When a serving robot is lifted, each sprung wheel arm must drop onto a rubber ring, 28 mm across and 5 mm thick, that surrounds a fixed vertical rod of 10 mm. This part holds the ring at the right height above the chassis plate. From the plate's top, the arm's hinge is 24 mm up and 180 mm ahead of the rod. The arm has a flat tab around the rod whose underside is 45 mm up at mid-travel, and it must stop 5.5° below that. The resting load is about 50 N, with knocks when the robot is set down. The part stays indoors near a mopped floor. Make 400 a year.

The height follows from the arm's arc. The tilted tab first meets the ring at its far edge, 180 + 14 = 194 mm from the hinge. At 5.5° of drop the underside there is 26.4 mm above the plate. Less 5 mm of rubber, the collar must be 21.4 mm high.

It is a plain sleeve, drilled and parted from 25 mm bright bar. That diameter backs nearly all of the 28 mm ring, and 50 N is nothing to it, so the steel is chosen for easy turning: 11SMnPb30, zinc-plated against mop water.

The 10.2 mm bore slips over the rod. The load only presses the collar onto the plate, so it needs no fixing. Both outer edges have 0.5 mm chamfers.

The part in build123d (millimetres):

```python
"""Rod collar."""

from build123d import *

HEM_Z = 20
BASE_Z = HEM_Z
BASE_T = 8
BASE_TOP = BASE_Z + BASE_T
ROD_D = 10
ROD_STEP = 49.4
COLLAR_D = 25
ON_BASE = (Align.CENTER, Align.CENTER, Align.MIN)


def rims(part, diameter):
    return [e for e in part.edges().filter_by(GeomType.CIRCLE) if abs(2 * e.radius - diameter) < 1e-3]


with BuildPart() as part:
    Cylinder(COLLAR_D / 2, ROD_STEP - BASE_TOP, align=ON_BASE)
    chamfer(rims(part, COLLAR_D), 0.5)
    Hole(ROD_D / 2 + 0.1)

result = part.part
```
